Two facing levers grip the part in a pneumatic gripper, 2,000 a year; each turns on a 4 mm pin with two bronze bushes, 7 mm outside and 4 mm long, in a body slot 10.1 mm wide, ending 6 mm behind the pin, deepened to 14.5 mm, 5.9 mm high, from 3.5 mm inside it inwards. A 5 mm roller drives it along a straight line 9 mm inside the pin, from 5.9 mm behind it (finger 1.5° past parallel) to 9.4 mm ahead (finger out at 90°), between fork faces 2.65 mm below and 3.1 mm above mid-plane; it brings 79 N along that line, or 158 N if one finger touches first, and at parallel each newton should give about 20 N mm. Customer jaws bolt to a face 4 mm inside the pin with M4 screws 24 and 33 mm from it, and the lever may reach 44 mm.

The roller's straight path has to become a 90° swing with most leverage at parallel. A curved slot does this: its centre line is an arc of 5.5 mm radius, centred 8.7 mm from the pivot.

At parallel the flank is steep, so 79 N of pull becomes 79 / 0.42 = 188 N on the roller, about 1.0 GPa of contact pressure; with one finger taking all, 158 / 0.42 = 376 N gives about 1.4 GPa. That calls for hardened steel: 42CrMo4, milled from flat bar, then hardened through. The slot stays as milled, 5.1 mm wide, to save grinding it; the price is 0.1 mm of play.

The slotted root is a tongue 5 mm thick, to enter the fork. The arm is 10 mm thick to fill the body slot, and 8 mm wide. With one finger taking all, 158 N x 20.6 mm = 3.3 N m gives about 31 MPa at its root.

The shape is symmetrical about mid-plane, and the jaw holes go right through, so the same piece turned over fits the other side.

The model, in CadQuery:

```python
"""Finger."""

from math import acos, atan2, cos, degrees, hypot, radians, sin, sqrt

import cadquery as cq

LEAD = 0.3  # lead-in chamfer of the bush bore
MOUTH = 0.2  # chamfer at a tapped or drilled hole
PIVOT_SPAN = 36
FINGER_L, FINGER_W, FINGER_T = 37, 8, 10
BOSS_R, BLEND_R, FINGER_BREAK = 5.5, 3.5, 0.3
JAW_M, JAW_END, JAW_PITCH = 4, 4, 9  # jaw face: 2 x M4 at 9
JAW_XS = (JAW_END - FINGER_L, JAW_END + JAW_PITCH - FINGER_L)
TONGUE_T, LOBE_W, WEB_ROOT, THROAT_R = 5, 8.1, 9, 3.2  # cam tongue
ROOT_R = 0.5  # at the foot of the tongue
BUSH_D = 7
OPEN = 90
ROLLER_SPAN = 18
ROLLER_D = 5
CAM_R, CAM_OFFSET, CAM_W = 5.5, 8.7, 5.1  # the slot is hardened as milled, so it keeps 0.1 of play
HEEL_OVERRUN = 2  # degrees of arc beyond the roller's travel
AT_OPEN = -9.4
RESERVE = 0.7  # travel past the piston's open stop before a roller reaches the slot's toe; the lobe clears the body's front plate, 14.5 ahead of the pin, for 0.65
CAM_PLAY = (CAM_W - ROLLER_D) / 2
ARM = (PIVOT_SPAN - ROLLER_SPAN) / 2
NOTCH_X = -sqrt(BOSS_R**2 - (FINGER_W / 2) ** 2)  # where the arm's sides meet the boss


def turned(v, angle):
    """The vector turned about Z."""
    c, s = cos(radians(angle)), sin(radians(angle))
    return cq.Vector(v.x * c - v.y * s, v.x * s + v.y * c)


def cam_lag(at, flank=0):
    """Angle at the pivot between the roller and the centre of the cam's arc; flank is 1 while it opens the finger, -1 while it closes it."""
    r = hypot(at, ARM)
    return degrees(acos((r * r + CAM_OFFSET**2 - (CAM_R + flank * CAM_PLAY) ** 2) / (2 * r * CAM_OFFSET)))


CAM_BEARING = OPEN + degrees(atan2(AT_OPEN, ARM)) + cam_lag(AT_OPEN)
CAM_CENTRE = turned(cq.Vector(0, -CAM_OFFSET), CAM_BEARING)


def finger_angle(at, flank=0):
    return CAM_BEARING - cam_lag(at, flank) - degrees(atan2(at, ARM))


def cam_angle(at):
    """Where the roller stands on the cam's arc, seen from the arc's centre."""
    way = turned(cq.Vector(at, -ARM), finger_angle(at)) - CAM_CENTRE
    return degrees(atan2(way.y, way.x))


CAM_FROM, CAM_TO = cam_angle(0) - HEEL_OVERRUN, cam_angle(AT_OPEN - RESERVE)
CAM_MID = (CAM_FROM + CAM_TO) / 2


def cam_point(angle, radius=CAM_R):
    return CAM_CENTRE + turned(cq.Vector(radius, 0), angle)


def cam_slot(width):
    inner, outer = CAM_R - width / 2, CAM_R + width / 2
    heel_end = cam_point(CAM_FROM) + turned(cq.Vector(width / 2, 0), CAM_FROM - 90)
    toe_end = cam_point(CAM_TO) + turned(cq.Vector(width / 2, 0), CAM_TO + 90)
    start = cam_point(CAM_FROM, inner)
    return (
        cq.Workplane("XY")
        .moveTo(start.x, start.y)
        .threePointArc(cam_point(CAM_MID, inner), cam_point(CAM_TO, inner))
        .threePointArc(toe_end, cam_point(CAM_TO, outer))
        .threePointArc(cam_point(CAM_MID, outer), cam_point(CAM_FROM, outer))
        .threePointArc(heel_end, start)
        .close()
    )


def lever_outline():
    """The arm and its boss, which have the finger's full thickness."""
    return (
        cq.Workplane("XY")
        .moveTo(-FINGER_L, -FINGER_W / 2)
        .lineTo(NOTCH_X, -FINGER_W / 2)
        .threePointArc((BOSS_R, 0), (NOTCH_X, FINGER_W / 2))
        .lineTo(-FINGER_L, FINGER_W / 2)
        .close()
    )


def cam_throat():
    """Centre of the hollow that touches both the boss and the lobe's toe."""
    toe, to_boss, to_toe = cam_point(CAM_TO), BOSS_R + THROAT_R, LOBE_W / 2 + THROAT_R
    return turned(toe.normalized() * to_boss, degrees(acos((to_boss**2 + toe.Length**2 - to_toe**2) / (2 * to_boss * toe.Length))))


def finger_outline():
    """The lever with its cam lobe, and the webs that carry the lobe."""
    heel, toe, throat = cam_point(CAM_FROM), cam_point(CAM_TO), cam_throat()
    root = cq.Vector(-WEB_ROOT, -FINGER_W / 2)
    front = heel + turned((root - heel).normalized() * (LOBE_W / 2), degrees(acos(LOBE_W / 2 / (root - heel).Length)))

    # the web runs from the root towards the front until it meets the lobe's outer arc
    lobe_r = CAM_R + LOBE_W / 2
    way = (front - root).normalized()
    along = (CAM_CENTRE - root).dot(way)
    aside = (CAM_CENTRE - root - way * along).Length
    web_end = root + way * (along - sqrt(lobe_r**2 - aside**2))

    toe_end = toe + turned(cq.Vector(LOBE_W / 2, 0), CAM_TO + 90)
    toe_touch = toe + (throat - toe).normalized() * (LOBE_W / 2)
    boss_touch = throat.normalized() * BOSS_R
    hollow = throat + (toe_touch + boss_touch - throat * 2).normalized() * THROAT_R
    return (
        cq.Workplane("XY")
        .moveTo(-FINGER_L, -FINGER_W / 2)
        .lineTo(root.x, root.y)
        .lineTo(web_end.x, web_end.y)
        .threePointArc(cam_point(CAM_MID, lobe_r), cam_point(CAM_TO, lobe_r))
        .threePointArc(toe_end, toe_touch)
        .threePointArc(hollow, boss_touch)
        .threePointArc((0, BOSS_R), (NOTCH_X, FINGER_W / 2))
        .lineTo(-FINGER_L, FINGER_W / 2)
        .close()
    )


def blended(outline, height):
    """The outline extruded both ways by height, with its blends and the breaks at the arm's end."""
    return (
        outline.extrude(2 * height)
        .translate((0, 0, -height))
        .edges("|Z")
        .filter(lambda e: -FINGER_L / 2 < e.Center().x < 0)
        .fillet(BLEND_R)
        .edges("|Z and <X")
        .chamfer(FINGER_BREAK)
    )


# lever on a disc, with the fillet at the foot, trimmed to the finger's outline
finger = (
    blended(lever_outline(), FINGER_T / 2)
    .faces(">Z or <Z")
    .edges()
    .chamfer(FINGER_BREAK)
    .union(cq.Workplane("XY").cylinder(TONGUE_T, FINGER_L + BOSS_R))
    .edges()
    .filter(lambda e: abs(abs(e.Center().z) - TONGUE_T / 2) < 1e-3 and e.Length() < 2 * FINGER_L)
    .fillet(ROOT_R)
    .intersect(blended(finger_outline(), FINGER_T))
)

finger = finger.cut(cam_slot(CAM_W).extrude(TONGUE_T).translate((0, 0, -TONGUE_T / 2)))

# bush bore
for side in (">Z", "<Z"):
    finger = (
        finger.faces(side)
        .workplane(origin=(0, 0, 0))
        .cskHole(BUSH_D, BUSH_D + 2 * LEAD, 90, depth=FINGER_T / 2)
    )

# jaw holes
jaw_holes = (
    cq.Workplane("XZ", origin=(0, FINGER_W / 2, 0))
    .pushPoints([(x, 0) for x in JAW_XS])
    .circle(JAW_M / 2)
    .extrude(FINGER_W)
)
finger = (
    finger.cut(jaw_holes)
    .edges("%CIRCLE")
    .filter(lambda e: e.Center().x < -FINGER_L / 2)
    .chamfer(MOUTH)
)

result = finger
```
